Inner half of a toy robot's right thigh, which swings 10° each way on the hip and keeps the boot level. Heights are from the floor, x is backward from the hip, z from the thigh's seam toward the body.

- Hip, height 160: a fixed tube along z, 20 mm across at its flange and narrowing by 0.5° a side toward the pelvis, with a 24 mm flange whose face lies at z = 4.6. Cables run through it.
- Pelvis: its side lies at z = 18.7 at hip height, leaning 14.5° toward the leg at the top. Never touch it.
- Knee, height 108: a 3 mm pin. Below about 117 the boot's cheeks stand at z = 15.7, and a round lug on them, 22 mm across about the pin, rises to 119.
- A 4 mm pin in the boot, 16 mm behind the knee, must end the swing at 10°.
- A link 3 mm thick, centred on the seam, runs at x = 16 from hip height down to that pin and keeps the boot level. In its window a centring spring, 6 mm across and 16 mm long, stands at x = 16, height 126 to 142, on the seam.
- The outer half has 5.4 mm screw bosses at x = −19, height 166, and x = −17, height 128.
- 90 N pull on the leg. 50,000 a year.

This half carries the hip bearing. I make it an ABS shell with 1.8 mm walls that pulls off its core along z.

A boss of 23.6 mm with a 20.2 mm bore, which narrows as the tube does, turns on the hip's tube. It is about 12 mm long, so a 90 N pull straight down presses on it with 90/(20·12) = 0.38 MPa on average. The pull comes down the seam, 10.8 mm from the boss's middle, so at the boss's ends it reaches 0.38·(1 + 6·10.8/12) = 2.4 MPa, still little for ABS. A sideways pull on the boot levers it much harder, and has to be tested. Its end runs against the flange, which keeps the thigh on the tube. The face toward the pelvis leans by the same 14.5° and is 1.8 mm away from it when the leg is upright. The lean turns with the thigh, so at the stops the face's front or back edge comes nearer, but at least 0.5 mm is left.

The lower end narrows to 15.5 mm from the seam and fits between the boot's cheeks. It has a 3.2 mm hole for the knee pin. A curved slot round that hole, 4.2 mm wide, lets the second pin travel 10.5° each way and is itself the stop. That is half a degree more than asked: the slot's ends are centred at 10.1°, and the pin's 0.1 mm of play adds 0.36°. To end the swing at 10°, they must be centred at 9.6° in both halves.

A rib with two horns holds the spring at both ends. Two tubes take the outer half's bosses. The screw heads sit on this side, which faces the pelvis and the other leg.

The model, in CadQuery:

```python
"""Right thigh inner. Y is the height from the floor. It is drawn as the left one, with the body toward -Z, and mirrored at the end."""

import math
import cadquery as cq

WALL = 1.8
DRAFT = 1.0
RIB_DRAFT = 0.6
RIB, HORN = 1.2, 2.5
REACH = 70  # deeper than any shell
FIT, RUN = 0.1, 0.2  # play in a running seat: a side, and across
LEAD_IN = 0.5
SCREW = 2.6
BOSS = 5.4
TUBE, COUNTERBORE, SEAT, PILOT_STEP = 7.8, 5.3, 1.8, 1.8
PIVOT_PIN = 3
LINK_DOWEL = 4
LEG_X = 62
KNEE_Z = 108
HIP_Z = 160
HIP_SWING = 10
KNEE_LUG_D = 22
TONGUE_HALF = 15.5
TONGUE_TOP = 117
THIGH_ROWS = ((100, 22, 21, 2.5), (118, 27, 23.5, 2.5), (140, 30, 24.5, 2.4), (158, 31, 24, 2.3))  # height, half width, depth, exponent
THIGH_DOME = 27
THIGH_SCREWS = ((-19, 166, 0), (-17, 128, 1))  # x, y, and the z where tube and boss meet
HIP_FACE, HIP_SLANT, HIP_GAP = 43.3, 14.5, 1.8  # the pelvis's side at the hip axis, from the robot's middle (the thigh's seam is LEG_X from there), its lean, and the thigh's gap to it
LINK_X = 16
LINK_THICK = 3
LINK_WINDOW = 16
LEG_SPRING_D = 6
HIP_TUBE = 20
HIP_FLANGE_Z = -4.6
LEG_SPRING_Y = (KNEE_Z + HIP_Z) / 2


def at_angle(radius, angle, about=(0, 0)):
    return about[0] + radius * math.cos(math.radians(angle)), about[1] + radius * math.sin(math.radians(angle))


def wedge(x0, y0, x1, y1, z0, z1, draft):
    """A block of that size at z0, which widens toward z1."""
    wide, high = x1 - x0, y1 - y0
    grow = 2 * abs(z1 - z0) * math.tan(math.radians(draft))
    return (
        cq.Workplane("XY", origin=((x0 + x1) / 2, (y0 + y1) / 2, z0))
        .rect(wide, high)
        .workplane(offset=z1 - z0)
        .rect(wide + grow, high + grow)
        .loft(ruled=True)
    )


def turned(x, y, *points):
    """A solid about a vertical axis at x, y from a profile of (radius, z)."""
    return cq.Workplane("XZ", origin=(x, y, 0)).polyline(points).close().revolve(360, (0, 0), (0, 1))


def peg(x, y, d, z0, z1, draft=0):
    """A round post or hole of diameter d at z0; with draft it widens toward z1."""
    lean = abs(z1 - z0) * math.tan(math.radians(draft))
    return turned(x, y, (0, z0), (d / 2, z0), (d / 2 + lean, z1), (0, z1))


def arch(half, y, depth, n, slope, tilt):
    """A closed section of the skin: a spline from +X to -X, and the straight line back."""
    lean, fine = min(slope * depth, 0.6 * half), []
    for k in range(241):
        turn = k * math.pi / 240
        rise = math.sin(turn) ** (2 / n) if 0 < k < 240 else 0
        fine.append((-(half - lean * rise) * math.copysign(abs(math.cos(turn)) ** (2 / n), math.cos(turn)), depth * rise))
    run = [0]
    for a, b in zip(fine, fine[1:]):
        run.append(run[-1] + math.dist(a, b))
    points = [fine[0]]
    for k in range(1, 12):
        s = run[-1] * k / 12
        i = max(j for j in range(240) if run[j] <= s)
        t = (s - run[i]) / (run[i + 1] - run[i])
        points.append(tuple(a + (b - a) * t for a, b in zip(fine[i], fine[i + 1])))
    points.append(fine[-1])
    ways = [cq.Vector(-lean, way * depth * tilt, -way * depth).normalized() * (run[-1] / 12) for way in (1, -1)]
    curve = cq.Edge.makeSpline(
        [cq.Vector(-u, y + tilt * v, -v) for u, v in points], tangents=ways, parameters=list(range(13)), scale=False
    )
    return cq.Wire.assembleEdges([curve, cq.Edge.makeLine(cq.Vector(-half, y, 0), cq.Vector(half, y, 0))])


def even(rows, step=6):
    """Rows at even steps, on curves that pass through the given ones and never overshoot them."""
    steps = [max(math.dist(a[:2], b[:2]), abs(a[2] - b[2])) for a, b in zip(rows, rows[1:])]
    rates = [[(v - u) / h for u, v in zip(a, b)] for a, b, h in zip(rows, rows[1:], steps)]
    slopes = [rates[0], *([2 * p * q / (p + q) if p * q > 0 else 0 for p, q in zip(a, b)] for a, b in zip(rates, rates[1:])), rates[-1]]
    out, count = [], max(round(sum(steps) / step), 8)
    for i in range(count + 1):
        s, k = i * sum(steps) / count, 0
        while k < len(steps) - 1 and s > steps[k]:
            s, k = s - steps[k], k + 1
        t, h = s / steps[k], steps[k]
        out.append([(1 + 2 * t) * (1 - t) ** 2 * a + t * (1 - t) ** 2 * h * p + t * t * (3 - 2 * t) * b + t * t * (t - 1) * h * q
                    for a, b, p, q in zip(rows[k], rows[k + 1], slopes[k], slopes[k + 1])])
    return out


def dome(row, reach):
    """Rows that close a skin beyond this row."""
    half, y, depth, n = row
    return [row, *((half * f, y + reach * math.sqrt(1 - f * f), depth * f, n) for f in (0.96, 0.87, 0.7, 0.5, 0.3, 0.14))]


LEVELS = [(half, y, depth, n) for y, half, depth, n in THIGH_ROWS]
THIGH = even([*LEVELS[:-1], *dome(LEVELS[-1], THIGH_DOME)])


def thigh_loft(inset):
    """The half of the skin, moved inward by inset. The domed end moves with the inset; past the open one the room runs out."""
    laid = []
    for k, (half, y, depth, n) in enumerate(THIGH):
        before, after = THIGH[max(k - 1, 0)], THIGH[min(k + 1, len(THIGH) - 1)]
        out, up = after[0] - before[0], after[1] - before[1]
        long = math.hypot(out, up)
        rise, shift = (after[2] - before[2]) / up, out / long
        laid.append([half - inset * up / long, y + inset * shift, depth - inset * (math.hypot(1, rise) - rise * shift),
                     n, min(long / up, 4), shift])
    for last, inner, closed in ((laid[0], laid[1], False), (laid[-1], laid[-2], True)):
        pitch = abs(inner[1] - last[1])
        part = min(inset * (1 + last[5]) / pitch, 0.6) if closed else -0.5 * inset / pitch
        last[:3] = [p + (q - p) * part for p, q in zip(last[:3], inner[:3])]
    lean = math.tan(math.radians(DRAFT))
    sections = [arch(*row[:4], 1.5 * lean * row[4], lean * (1 - 2 * k / (len(laid) - 1))) for k, row in enumerate(laid)]
    return cq.Workplane(obj=cq.Solid.makeLoft(sections))


def hip_plane(gap):
    """All that lies toward the pelvis from the thigh's inner face."""
    return (
        cq.Workplane("XY", origin=(0, 0, -40))
        .box(120, 90, 40 + gap, centered=(True, True, False))
        .rotate((0, 0, 0), (1, 0, 0), HIP_SLANT)
        .translate((0, HIP_Z, HIP_FACE - LEG_X))
    )


def thigh_skin(inset):
    hub = (
        cq.Workplane("XY", origin=(0, HIP_Z - 4, 0))
        .ellipse(55 / 2 - inset, 52 / 2 - inset)
        .workplane(offset=-30)
        .ellipse(53 / 2 - inset, 50 / 2 - inset)
        .loft()
    )
    top = inset - TONGUE_HALF
    knee = wedge(-40, 80, 40, TONGUE_TOP + inset, top, -30, DRAFT).union(
        peg(0, KNEE_Z, KNEE_LUG_D + 2.4 + 2 * inset, top, -30, DRAFT)
    )
    return thigh_loft(inset).union(hub).cut(hip_plane(HIP_GAP + inset)).cut(knee)


def cradle(x, y0, y1, floor, tip):
    """A rib that holds something between y0 and y1, on z = floor, with chamfered horns that reach to z = tip."""
    return (
        wedge(x - RIB / 2, y0 - HORN, x + RIB / 2, y1 + HORN, tip, floor - 45, RIB_DRAFT)
        .cut(wedge(x - 3, y0, x + 3, y1, floor, tip + 1, RIB_DRAFT))
        .cut(wedge(x - 3, y0, x + 3, y1, tip - 2 * LEAD_IN, tip + 1, 30))
    )


def swing_slot():
    r, half = LINK_DOWEL / 2 + FIT, HIP_SWING + 0.1
    return (
        cq.Workplane("XY", origin=(0, KNEE_Z, 0))
        .moveTo(*at_angle(LINK_X + r, -half))
        .threePointArc(at_angle(LINK_X + r, 0), at_angle(LINK_X + r, half))
        .threePointArc(at_angle(r, half + 90, at_angle(LINK_X, half)), at_angle(LINK_X - r, half))
        .threePointArc(at_angle(LINK_X - r, 0), at_angle(LINK_X - r, -half))
        .threePointArc(at_angle(r, -half - 90, at_angle(LINK_X, -half)), at_angle(LINK_X + r, -half))
        .close()
        .extrude(-20)
    )


def screw_hole(x, y, meet):
    """The mouth for the boss, the screw's hole and the counterbore for its head."""
    mouth, seat = meet + PILOT_STEP, meet - SEAT
    boss, screw, head = (BOSS + 0.2) / 2, (SCREW + 0.2) / 2, COUNTERBORE / 2
    lean = (seat + REACH) * math.tan(math.radians(RIB_DRAFT))
    return turned(
        x, y,
        (0, mouth), (boss + LEAD_IN, mouth), (boss, mouth - LEAD_IN), (boss, meet),
        (screw, meet), (screw, seat), (head, seat), (head + lean, -REACH), (0, -REACH),
    )


# Ribs and bosses, ended in the middle of the wall
features = (
    peg(0, KNEE_Z, 6.4, -8, -REACH, DRAFT)
    .union(cradle(LINK_X, LEG_SPRING_Y - LINK_WINDOW / 2, LEG_SPRING_Y + LINK_WINDOW / 2,
                  -(LEG_SPRING_D / 2 + 0.15), -(LINK_THICK / 2 + 0.15)))
    .union(peg(0, HIP_Z, HIP_TUBE + 3.6, HIP_FLANGE_Z - FIT, -REACH, DRAFT))
)
for x, y, meet in THIGH_SCREWS:
    features = features.union(peg(x, y, TUBE, meet + PILOT_STEP, -REACH, RIB_DRAFT))
outside = (
    cq.Workplane("XY", origin=(0, 175, -2 * REACH))
    .box(600, 550, 2 * REACH, centered=(True, True, False))
    .cut(thigh_skin(WALL / 2))
)
features = features.cut(outside)

thigh = thigh_skin(0).cut(thigh_skin(WALL)).union(features)

for x, y, meet in THIGH_SCREWS:
    thigh = thigh.cut(screw_hole(x, y, meet))
pin = (PIVOT_PIN + RUN) / 2
thigh = (
    thigh
    .cut(turned(0, KNEE_Z, (0, -TONGUE_HALF), (pin + LEAD_IN, -TONGUE_HALF), (pin, LEAD_IN - TONGUE_HALF), (pin, 0), (0, 0)))
    .cut(swing_slot())
    .cut(peg(0, HIP_Z, HIP_TUBE + RUN, HIP_FLANGE_Z, -30, -0.5))
)

result = thigh.mirror("XY")
```
